Hydraulic cylinders move the mast of a lift truck. Every cylinder eye swings on a pin between two welded lugs.
- Cylinder eye: 30 mm wide, for a 25 mm pin.
- Lugs: 20 mm thick each, 31 mm apart, 71 mm over their outsides. Their bores are 25 mm and, after welding, in line to about 0.2 mm.
- Load: a 50 mm piston at 180 bar pushes with 35 kN.
- The eye swings by a few degrees, thousands of times a year.
- The pin must go in from one side and come out again for service, with little end play.
- Indoors, with some damp from floor cleaning.
- Six per truck, 1,200 a year.

Bending decides, not shear. Each lug takes 17.5 kN, and about 18 mm lie between the middle of a lug and the middle of the eye's near half. That makes 315 N m, or 210 MPa on a 24.8 mm pin. Shear is only 35,000/(2 × 483) = 36 MPa. I choose 42CrMo4 to keep a good reserve for shocks, and plate it with zinc.

The shank is 24.8 mm, so it still enters when the lugs are 0.2 mm out of line. A head of 32 × 4 mm stops it on one side. On the other is a groove for a standard 25 mm circlip. It begins 72.2 mm from the head: 71 for the lugs, 1 for a shim ring and 0.2 of float. A 1 mm chamfer leads the pin in. Everything is turned from bar.

The part in CadQuery (millimetres):

```python
"""Pin."""

import cadquery as cq

THICK = 20
PIN_D = 25
PIN_HEAD = (32, 4)
EYE_W = 30
LUG_Y, PIN_SHIM, PIN_FLOAT = EYE_W / 2 + 0.5, (25, 35, 1), 0.2  # a shim ring under each circlip is chosen to leave this float
PIN_GRIP = 2 * (LUG_Y + THICK)
CLIP_GROOVE = (23.9, 1.3)
PIN_GROOVE = PIN_GRIP + PIN_SHIM[2] + PIN_FLOAT
PIN_PLAY = 0.2  # the lugs are welded on a jig pin, which holds them in line to this


def turned(*profile):
    """Revolves (diameter, z) points about z."""
    return cq.Workplane("XZ").polyline([(d / 2, z) for d, z in profile]).close().revolve(360, (0, 0, 0), (0, 1, 0))


d, (head, high), groove = PIN_D - PIN_PLAY, PIN_HEAD, PIN_GROOVE
pin = turned((0, -high), (head - 1, -high), (head, 0.5 - high), (head, 0), (d, 0), (d, groove), (CLIP_GROOVE[0], groove), (CLIP_GROOVE[0], groove + CLIP_GROOVE[1]),
             (d, groove + CLIP_GROOVE[1]), (d, groove + 4.5), (d - 2, groove + 5.5), (0, groove + 5.5))

result = pin
```
